Datum: x from the robot's middle plane, y from its axle, z from the floor; mm.

- Job: closes one side of the lower body, from the middle of the front to the middle of the rear. Must come off sideways for wheel service.
- Body outline above: 530 × 760, corners R90; stay flush.
- Chassis plate: underside z 35.2, M4 threads at x 252, y ±105 and ±150.
- End lips: outer faces y ±378.1, M4 threads at x 80, z 134 and 154.
- Wheel: outer face x 240, y ±75.
- Scan slot: keep below z 168.3.
- Safety edges: z 48 to 78, round both ends from y ±217, 16 proud; they must be free to compress.
- Rear contact boss: x ±51, z 123 to 165, flush with the outline.
- Stop buttons: front x 165, rear x −165, both z 122, each in a well 56 × 34, ending behind the lip's outer face.
- Front panel: lies over both skirts' front ends, from z 108 up to the scan slot, x ±109 at its foot and ±133 at its top, on the same lip screws.
- Load: knocks from shoes and trolleys.
- 300 a year, one shape for both sides.

One shape has to serve both sides, so everything I cut at one end must suit the other after a half turn. I use 1.9 mm 5052 sheet: laser-cut, one flange bent, two corners rolled to R90, then powder coated. It bends without cracking and takes knocks that would split a thin plastic panel.

The 22 mm flange ends 3 mm from the wheel and goes under the chassis plate with four screws, and two more hold each end. Nothing is mounted in the skirt, so no lead has to be unplugged.

Along the side it reaches down to z 33. Toward the ends the lower edge climbs to z 100, which leaves the safety edges 22 mm clear above, and about 3 mm at their tips. The notch for the contact boss is open toward the middle seam, so the skirt slides past the boss. The half turn needs the same notch at the front, where the front panel covers it. The stop button shows through a 56 × 34 window and lies wholly behind the sheet. Each skirt stops 0.4 mm short of the middle, for a 0.8 mm seam.

The model, in build123d:

```python
"""Skirt. The right half as seen from the front, which is at -y; turned half round, the left one. Nothing is mounted in it, so that it draws off sideways."""

from build123d import *

HALF_W, HALF_L, CORNER = 265, 380, 90
SEAM_GAP = 0.8  # a formed edge strays 0.5 and a cut one 0.3
Z_SLOT_TOP = 200
Z_NOTCH, NOTCH_LOW, NOTCH_HIGH = 100, 175, 235  # the skirt rises over the bumpers
STOP_X, STOP_Z, WELL = 165, 122, (56, 34)  # the low stop buttons stand in wells, behind the stroke of the safety edges
PLATE = 4.76
SHEET = 1.9
SHEET_R = 2
CLEAR = {3: 3.4, 4: 4.5, 5: 5.5, 6: 6.6, 8: 9}
Z_BASE = 40  # top of the base plate
RAIL_H = 31.75
Z_SLOT = Z_SLOT_TOP - RAIL_H
SKIRT_FLANGE_X = 243
BLOCK_Z = (123, 165)
BOSS_X = 51
CONTACT_NOTCH = (BOSS_X + 0.5, BLOCK_Z[0] - 0.5)


def pair(x, *ys):
    """Left and right of the middle plane."""
    return [(s * x, y) for y in ys for s in (1, -1)]


SKIRT_SCREWS = [(252, y) for y in (-150, -105, 105, 150)]
PANEL_SCREWS = pair(80, 134, 154)  # x, z
DOWN = (Align.CENTER, Align.CENTER, Align.MAX)
X = Vector(1, 0, 0)
Y = Vector(0, 1, 0)


def facing(point, way):
    """A place whose z points along way."""
    return Plane(origin=point, z_dir=way).location


def from_below(points, z):
    return [Location((x, y, z), (180, 0, 0)) for x, y in points]


def on_end(points, y, way):
    """Places on a face across y, from x and z."""
    return [facing((x, y, z), way) for x, z in points]


def holes(places, d, depth):
    with Locations(*places):
        Cylinder(d / 2, depth, align=DOWN, mode=Mode.SUBTRACT)


def rounded(x0, y0, x1, y1, r=0, mode=Mode.ADD):
    with Locations(((x0 + x1) / 2, (y0 + y1) / 2)):
        if r:
            RectangleRounded(abs(x1 - x0), abs(y1 - y0), r, mode=mode)
        else:
            Rectangle(abs(x1 - x0), abs(y1 - y0), mode=mode)


def folded(points, radii, t):
    """The section of a bent sheet: points and radii of one face, the metal lying to its left."""
    with BuildSketch() as section:
        with BuildLine():
            FilletPolyline(*points, radius=radii)
            offset(amount=t, side=Side.LEFT)
        make_face()
    return section.sketch.faces()[0] if section.sketch.faces()[0].normal_at().Z > 0 else -section.sketch.faces()[0]


low, wide, gap = Z_BASE - PLATE - SHEET, SHEET_R + SHEET, SEAM_GAP / 2
with BuildPart() as part:
    with BuildSketch(Plane.XY.offset(low)):
        add(folded([(gap, -HALF_L), (HALF_W, -HALF_L), (HALF_W, HALF_L), (gap, HALF_L)], CORNER, SHEET))
    extrude(amount=Z_SLOT - low)
    with BuildSketch(Plane.YZ):
        half = [(NOTCH_LOW, low + wide), (NOTCH_HIGH, Z_NOTCH), (HALF_L + 1, Z_NOTCH), (HALF_L + 1, Z_SLOT_TOP)]
        Polygon(*half, *[(-y, z) for y, z in half[::-1]], align=None)
    extrude(amount=HALF_W + 1, mode=Mode.INTERSECT)
    with BuildSketch(Plane.XZ):
        add(folded([(SKIRT_FLANGE_X, low), (HALF_W, low), (HALF_W, low + wide + 2)], wide, SHEET))
    extrude(amount=NOTCH_LOW, both=True)
    with BuildSketch(Plane.XZ):
        rounded(-CONTACT_NOTCH[0], CONTACT_NOTCH[1], CONTACT_NOTCH[0], Z_SLOT_TOP, 4)
    extrude(amount=HALF_L, both=True, mode=Mode.SUBTRACT)
    holes(from_below(SKIRT_SCREWS, low), CLEAR[4], SHEET)
    for s in (1, -1):
        holes(on_end([p for p in PANEL_SCREWS if p[0] > 0], s * HALF_L, s * Y), CLEAR[5], SHEET)
    with BuildSketch(Plane.XZ.offset(HALF_L)):
        with Locations((STOP_X, STOP_Z)):
            SlotOverall(*WELL)
    extrude(amount=3 * SHEET, dir=Y - 0.1 * X, mode=Mode.SUBTRACT)  # about square to the sheet, where the corner begins

result = part.part
```
